An 8 mm aluminium ledge lies on the top edge of a vehicle's skirt, which is 1.5 mm sheet steel. Small lugs inside the skirt must hold it down.

- Datum: the skirt's inner face and its top edge. The ledge's underside is level with that edge and can be drilled from below.
- Weight on the ledge goes straight into the skirt's edge. A lug only resists lifting, up to 50 N when the cover is handled.
- At the side positions the lug has 19 mm along the skirt, between a lamp and the end of the low edge.
- The ledge must come off again with a hand tool from below.
- Dry indoor use.
- Eight per vehicle, 800 a year.

A flat tab is enough here, because the skirt's own edge carries the weight. The lug is 4 mm S235, laser cut and drilled, then welded to the skirt with its top level with the edge and powder coated with it.

It is 16 mm wide, which fits the 19 mm at the side positions, so one part serves all eight. It reaches 22 mm inward, with R4 corners at the free end. A 3.4 mm hole 11 mm from the skirt takes an M3 screw from below into the ledge.

The thin skirt is the weak member, not the lug. Lifting with 50 N at 11 mm gives 550 Nmm: 13 MPa in the lug at its weld, but about 90 MPa in a 16 mm strip of the 1.5 mm skirt. That sheet still holds, and the short lever keeps it so.

The part in CadQuery (millimetres):

```python
"""Ledge lug. Welded in a skirt, level with its edge"""

import cadquery as cq

LEDGE_LUG = (16, 22, 4)
CLEAR = {2.5: 2.9, 3: 3.4, 4: 4.5, 5: 5.5, 6: 6.6, 8: 9, 10: 11}

width, reach, t = LEDGE_LUG
lug = (
    cq.Workplane("XY", origin=(0, 0, -t))
    .box(width, reach, t, centered=(True, False, False))
    .edges("|Z and >Y")
    .fillet(4)
    .faces(">Z")
    .workplane(origin=(0, reach / 2, 0))
    .hole(CLEAR[3])
)

result = lug
```
